Inside a drone's centre wing, two of these carry the body that hangs below. Each takes the pull of one M5 stud and passes it to the wing's structure. Positions are aft of the leading edge / above the chord line, in mm.

- Stud: from below, at 78 aft, with 7.5 mm of usable thread behind a 2 mm relief. It pulls with up to 300 N.
- Spar web: its rear face is at 68 aft.
- Cross tube: 32 mm diameter, carbon, centred at 125 / 11.
- Cable bush: fits a 22 mm hole at 92 / 14.
- Skins: inside faces at +32 and -12.5 at the spar, and at +38 and -9.8 at 150 aft.
- The stud must be replaceable.
- 120 a year.

The stud screws into the edge of this part, so the part has to be thick enough to hold a thread there. A 10 mm plate of 6061 leaves 2.5 mm of metal each side of an M5 thread. The outline and both large holes are cut by laser. Then the edge is drilled 14 mm deep and tapped for 11 mm, and the plate is anodised for bonding.

The plate fills the space between the skins from the spar's web to 151 mm aft, so it can be bonded to the web, the tube and both skins. The tube's hole is 32.2 mm, for a 0.1 mm glue line. Behind it 10 mm of plate remains, and 6 mm between it and the cable hole.

300 N on the thread's 14.2 mm² stress area is only 21 MPa. The thickness is set by the room for the thread, not by stress.

The part in build123d (millimetres):

```python
"""Root lug."""

import math
from bisect import bisect
from functools import cache
from build123d import *

BOND = 0.1
CHORD = 360
TIP_CHORD = 180
SWEEP = 135
PANEL = 916.5
SKIN = 0.75
EDGE = 1.0
UPPER = ((0, 0), (0.01, 1.8), (0.025, 3.0), (0.05, 4.5), (0.1, 6.5), (0.17, 8.4), (0.28, 10.1), (0.38, 10.6), (0.48, 10.1), (0.6, 8.2), (0.7, 6.0), (0.8, 3.8), (0.9, 1.8), (1, 0))
LOWER = ((0, 0), (0.01, 1.1), (0.025, 1.7), (0.05, 2.3), (0.1, 3.0), (0.17, 3.4), (0.24, 3.5), (0.3, 3.45), (0.35, 3.2), (0.4, 2.8), (0.5, 2.0), (0.6, 1.2), (0.7, 0.4), (0.78, 0), (1, 0))
MAIN_SPAR = 0.15
BOX_W = 28
LUG_T = 10
STUD_Y = 78
LUG_HOLE = 14
JOINER_Y = 125
JOINER_Z = 11
CENTRE_SLEEVE_D = 32
LOOM_HOLE = 22
LUG_WAY = (92, 14)  # y, z: where the leads pass each root lug
CUT, KEEP = Mode.SUBTRACT, Mode.INTERSECT


def curve(table, x):
    """The row of a table at x, on curves through its rows that never overshoot them."""
    k = min(max(bisect([r[0] for r in table], x) - 1, 0), len(table) - 2)
    h = table[k + 1][0] - table[k][0]
    t = (x - table[k][0]) / h
    row = []
    for c in range(1, len(table[0])):
        rates = [(table[i + 1][c] - table[i][c]) / (table[i + 1][0] - table[i][0]) for i in (max(k - 1, 0), k, min(k + 1, len(table) - 2))]
        p, q = (2 * a * b / (a + b) if a * b > 0 else 0 for a, b in zip(rates, rates[1:]))
        row.append((1 + 2 * t) * (1 - t) ** 2 * table[k][c] + t * (1 - t) ** 2 * h * p + t * t * (3 - 2 * t) * table[k + 1][c] + t * t * (t - 1) * h * q)
    return row


def steps(a, b, count):
    return [a + (b - a) * k / count for k in range(count + 1)]


def spline(points):
    return Edge.make_spline([Vector(*p) for p in points], parameters=list(range(len(points))))


def closed(*runs):
    """A face from splines through runs of points, joined by straight lines."""
    edges = [spline(run) for run in runs if len(run) > 1]
    edges += [Edge.make_line(a[-1], b[0]) for a, b in zip(runs, runs[1:] + runs[:1]) if math.dist(a[-1], b[0]) > 1e-5]
    return Face(Wire(edges))


def rod(d, start, end):
    way = Vector(end) - Vector(start)
    return Solid.make_cylinder(d / 2, way.length, Plane(start, z_dir=way))


def flat(sketch, thickness):
    """A piece cut from sheet, about its middle plane."""
    with BuildPart() as piece:
        extrude(sketch, amount=thickness / 2, both=True)
    return piece.part


@cache
def by_root(table):
    return [(s**0.5, z) for s, z in table]


def height(table, chord, share):
    """Of a skin's outside above the chord plane."""
    root = max(share, 0) ** 0.5
    return chord * curve(by_root(table), root)[0] / 100 + EDGE * math.tanh(10 * root)


def foil(table, chord, inset=0.0, first=0.0, last=1.0):
    """One side of a section from the nose aft, as (y, z) with z up, moved in by inset."""
    points = []
    for root in steps(first**0.5, last**0.5, 44):
        a, b = max(root - 0.002, 0) ** 2, (root + 0.002) ** 2
        tangent = Vector(chord * (b - a), height(table, chord, b) - height(table, chord, a)).normalized() if root else Vector(0, 1)
        points.append((chord * root**2 + inset * tangent.Y, height(table, chord, root**2) - inset * tangent.X))
    return points


def section(chord, inset=0.0, first=0.0, last=1.0, nose=(0, 0), tables=(UPPER, LOWER)):
    """A whole section in a sketch's plane, between two shares of the chord."""
    top, bottom = ([(nose[0] + y, nose[1] + up * z) for y, z in foil(table, chord, inset, first, last)] for table, up in zip(tables, (1, -1)))
    return closed(top, bottom[::-1])


def station(x):
    """Leading edge and chord of the outer wing, x from its root."""
    return SWEEP * x / PANEL, CHORD + (TIP_CHORD - CHORD) * x / PANEL


BOX_REAR = MAIN_SPAR * CHORD + BOX_W / 2


def rib_outline(x, thickness, front, rear):
    """The wing's inside at a rib, from front to rear; x from the outer wing's root, or None in the centre wing."""
    with BuildSketch() as sketch:
        with Locations(((front + rear) / 2, 0)):
            Rectangle(rear - front, 100)
        for nose, chord in [(0, CHORD)] if x is None else [station(x + side * thickness / 2) for side in (-1, 1)]:
            add(section(chord, SKIN + BOND, last=0.95, nose=(nose, 0)), mode=KEEP)
    return sketch.sketch


def lighten(spots):
    with BuildSketch() as sketch:
        for y, z, d in spots:
            with Locations((y, z)):
                Circle(d / 2)
    return sketch.sketch


CENTRE_SLEEVE_HOLE = CENTRE_SLEEVE_D + 2 * BOND
STUD_SEAT = -height(LOWER, CHORD, STUD_Y / CHORD) + SKIN + BOND


@cache
def make_root_lug():
    """Takes the pod's weight from a stud into sleeve and box spar."""
    with BuildSketch() as sketch:
        add(rib_outline(None, LUG_T, BOX_REAR + BOND, JOINER_Y + 26))
        add(lighten([(JOINER_Y, JOINER_Z, CENTRE_SLEEVE_HOLE), (*LUG_WAY, LOOM_HOLE)]), mode=CUT)
    with BuildPart() as piece:
        add(flat(sketch.sketch, LUG_T))
        add(rod(5, (STUD_Y, -20, 0), (STUD_Y, STUD_SEAT + LUG_HOLE, 0)), mode=CUT)
    return piece.part


result = make_root_lug()
```
